Two middle stages of a toy's gearbox should share one gear. Each stage reduces 3.8:1 and turns on a fixed 1.5 mm steel pin.

Datum: the lower thrust face on the pin; the upper one is 5.1 mm above it.
- All mating gears: module 0.4, 20° pressure angle, 9.6 mm centres. Small ones have 10 teeth, shifted +0.35; large ones 38 teeth, shifted −0.35.
- First position: driven by a small gear at 2.6 to 5.1 mm; drives a large one at 1.9 to 3.3 mm.
- Second position: driven at 1.8 to 5.3 mm; drives a large one at 0.3 to 3.3 mm.
- Highest load: 13 N on a driving tooth, in the second position, when a child forces the leg.
- Up to about 3,200 rpm, greased, quiet.
- The upper thrust face is a boss that reaches 2.8 mm from the pin's axis.
- 800,000 a year.

One gear fits both places if its small teeth cover 0.3 to 3.3 mm and its large ones lie above. So a 10-tooth pinion 3.5 mm wide carries a 38-tooth wheel 1.4 mm wide. Together they are 4.9 mm long, with 0.1 mm of play at each end.

Acetal runs quietly on a steel pin, and 800,000 a year suits a multi-cavity mould. The second position sets the strength: 13 N over 3 mm of tooth at module 0.4 is about 27 MPa at the root, with a form factor of 0.4. The roots are rounded. The pinion's teeth are shifted out by 0.35, which thickens them, and 0.86 mm of wall remains between root and bore.

The bore is 1.56 mm, with a lead-in at the pinion end for the pin. The mould's gate lies in a dimple 0.55 mm deep, 4.2 mm from the axis, so its stub stays below the wheel's face and outside the thrust boss.

CAD program (CadQuery, mm):

```python
"""Compound gear. z = 0 is its pinion end, 0.1 mm above the brief's datum when the play is shared equally."""

import math
import cadquery as cq

FINE, PINION_TEETH, WHEEL_TEETH = 0.4, 10, 38
SHIFT, PRESSURE = 0.35, 20
TOOTH_FORMS = {(FINE, PINION_TEETH): (1, 0, 0.3), (FINE, WHEEL_TEETH): (1, 0.18, 0.38)}
PIN_D = 1.5
SHORT_PINION = 3.5
WHEEL_WIDE = 1.4
GATE_R = 4.2
GATE_DIMPLE = (2.4, 0.55)
PIN_PLAY = 0.06
LEAD_IN = 0.3


def teeth(module, count, wide):
    """Involute gear with a tooth on +x and rounded roots. Pinions are shifted out and wheels in."""
    addendum, thinning, root_radius = TOOTH_FORMS[module, count]
    shift, pitch, pressure = SHIFT if count == PINION_TEETH else -SHIFT, module * count / 2, math.radians(PRESSURE)
    base, root, tip = pitch * math.cos(pressure), pitch + module * (shift - 1.25), pitch + module * (shift + addendum)
    thick = module * (math.pi / 2 + 2 * shift * math.tan(pressure) - thinning)

    def half_angle(r):
        a = math.acos(min(base / r, 1))
        return thick / 2 / pitch + math.tan(pressure) - pressure - math.tan(a) + a

    def at(r, side, k):
        angle = 2 * math.pi * k / count + side * half_angle(r)
        return r * math.cos(angle), r * math.sin(angle)

    middle = (base + tip) / 2
    outline = cq.Workplane("XY").moveTo(*at(root, -1, 0))
    for k in range(count):
        outline = (
            outline.lineTo(*at(base, -1, k))
            .threePointArc(at(middle, -1, k), at(tip, -1, k))
            .lineTo(*at(tip, 1, k))
            .threePointArc(at(middle, 1, k), at(base, 1, k))
            .lineTo(*at(root, 1, k))
            .lineTo(*at(root, -1, k + 1))
        )
    wire = outline.close().val()
    corners = [corner for corner in wire.Vertices() if corner.Center().Length < root + 0.001]
    rounded = wire.fillet2D(module * root_radius, corners)
    return cq.Workplane("XY").add(rounded).toPending().extrude(wide)


def mouth_cone(d, long=LEAD_IN):
    """The lead-in of a bore of diameter d that opens downward at z = 0."""
    return cq.Solid.makeCone(d / 2 + long, d / 2, long)


def gate_dimple():
    d, deep = GATE_DIMPLE
    return cq.Solid.makeCone(
        d / 2,
        d / 2 + deep * math.tan(math.radians(20)),
        deep,
        pnt=cq.Vector(0, GATE_R, SHORT_PINION + WHEEL_WIDE - deep),
    )


wheel = teeth(FINE, WHEEL_TEETH, WHEEL_WIDE).translate((0, 0, SHORT_PINION))

result = (
    teeth(FINE, PINION_TEETH, SHORT_PINION)
    .union(wheel)
    .faces(">Z")
    .workplane(origin=(0, 0, 0))
    .hole(PIN_D + PIN_PLAY)
    .cut(cq.Workplane(obj=mouth_cone(PIN_D + PIN_PLAY)))
    .cut(cq.Workplane(obj=gate_dimple()))
)
```
